Please design the deck that a 20 kg camera turret hangs from, inside the nose of a small unmanned aircraft. Measure from the turret's vertical axis and the deck's top face.

- Side keels, 6 mm thick, have inner faces at 270 left and right and may be slotted.
- The frame ahead has its rear face 35 forward and an opening 268 wide. The frame behind has its front face 292 aft.
- Two nose keels have inner faces 134 either side. They rise past the deck ahead of the front frame and run under it behind.
- A ring under the deck, 250 across, has six M5 threads on a 226 circle. The turret's own screws, on a 165 circle with 8.5 heads, are driven from above.
- Four M4 feet of an electronics tray stand 205 either side, 10 forward and 180 aft.
- Two 7 mm leads rise about 175 to the right, 223 and 233 aft; they slant, and cross near the deck.

Launch is at 12 g forward; take the whole mass 215 below the top face. We need 20 a year.

The turret's push at launch is 20 × 9.81 × 12 = 2.35 kN, and its lever tries to peel the ring off the deck. I use 9 mm plywood, laser-cut and varnished: it is light, bonds to the keels and needs no tool.

The ring's joint is 206 mm above the mass, so it sees 485 N·m. Four of the six screws share this at 98 mm from the axis, 1.24 kN each. A 15 mm washer then presses on the wood with about 8 MPa.

The tongue alone is too weak for this. Each front screw pulls down 77 mm inside its nose keel, which bends the wood from one screw to the other with 96 N·m, and in the middle only 32.5 mm of width is left between the 185 hole and the front edge. At 9 mm thick that gives about 220 MPa, and birch plywood breaks at about 40. So a 15 mm birch plywood doubler is bonded on top, as wide as the tongue, from its front edge to 180 mm aft of the axis, with the same holes for turret and ring. At 24 mm thick the wood sees 31 MPa; a 12 mm doubler would leave it at 40. I glue the doubler up from a 9 and a 6 mm sheet, so that the laser cuts it too, and the face grain of deck and doubler runs from side to side. It adds about 0.6 kg. The ring takes M5 × 30 screws: past 24 mm of wood and a 1.2 mm washer, they reach 4.8 mm into its threads, six turns.

The ring reaches 125 mm forward, past the front frame. A tongue just under 268 wide therefore runs through the frame's opening to the ring's front edge and sits between the nose keels. The 185 hole leaves the turret's screw heads open from above. Two 40 mm tenons a side pass through each keel. The leads get a 40 × 64 window with rounded corners, and the tray's feet get 4.5 holes.

The model, in OpenSCAD:

```openscad
/*
Turret deck.

x runs to the aircraft's left and y aft from its nose: the turret's axis stands at x 0, y 355. z = 0 is the middle of the 9 mm plywood, so its top face lies at z 4.5, and the doubler stands on that.
*/

$fn = 96;

BOWL_SEAM = 650;
PLY = 6;
THICK_PLY = 9;
SLOT_PLAY = 0.2;
TENON = 40;
NOSE_FRAME_Y = 317;
MID_FRAME_Y = BOWL_SEAM;
NOSE_BAY = 134;
TONGUE_Y = 230;
KEEL_X = 273;
BAY = KEEL_X - PLY / 2;
DECK_TENONS = [390, 570];
TURRET_Y = 355;
RING_PCD = 226;
DECK_HOLE = 185;
DOUBLER_T = 15;      // thick
DOUBLER_END = 180;   // how far it runs aft of the turret's axis
TRAY_Y = 440;
TRAY_FEET = [410, 190];
REGULATOR = [-200, 585];  // x, y

eps = 0.1;

// A rectangle by its edges.
module band(x0, x1, y0, y1, r = 0) {
    translate([x0 + r, y0 + r])
        offset(r = r)
            square([x1 - x0 - 2 * r, y1 - y0 - 2 * r]);
}

module disc(x, y, d) {
    translate([x, y]) circle(d = d);
}

module slot(x, y, w, h) {
    translate([x, y]) square([w, h], center = true);
}

module tongue(end_y) {
    band(SLOT_PLAY / 2 - NOSE_BAY, NOSE_BAY - SLOT_PLAY / 2, TONGUE_Y, end_y);
}

module deck() {
    band(-BAY, BAY, NOSE_FRAME_Y + PLY / 2, MID_FRAME_Y - PLY / 2);
    for (y = DECK_TENONS, side = [-1, 1])
        slot(side * (KEEL_X - 1), y, PLY + 2, TENON);
    tongue(TURRET_Y);
}

module cuts() {
    disc(0, TURRET_Y, DECK_HOLE, $fn = 192);

    translate([0, TURRET_Y])
        for (k = [0:5])
            rotate(60 * k) disc(RING_PCD / 2, 0, 5.5);

    // the tray's feet stand outside the doubler
    for (a = [-1, 1], b = [-1, 1])
        disc(a * TRAY_FEET[0] / 2, TRAY_Y + b * TRAY_FEET[1] / 2, 4.5);

    band(REGULATOR[0] + 5, REGULATOR[0] + 45, REGULATOR[1] - 36, REGULATOR[1] + 28, r = 12);
}

difference() {
    union() {
        linear_extrude(THICK_PLY, center = true) deck();

        // bonded on top
        linear_extrude(THICK_PLY / 2 + DOUBLER_T) tongue(TURRET_Y + DOUBLER_END);
    }

    translate([0, 0, -THICK_PLY / 2 - eps])
        linear_extrude(THICK_PLY + DOUBLER_T + 2 * eps) cuts();
}
```
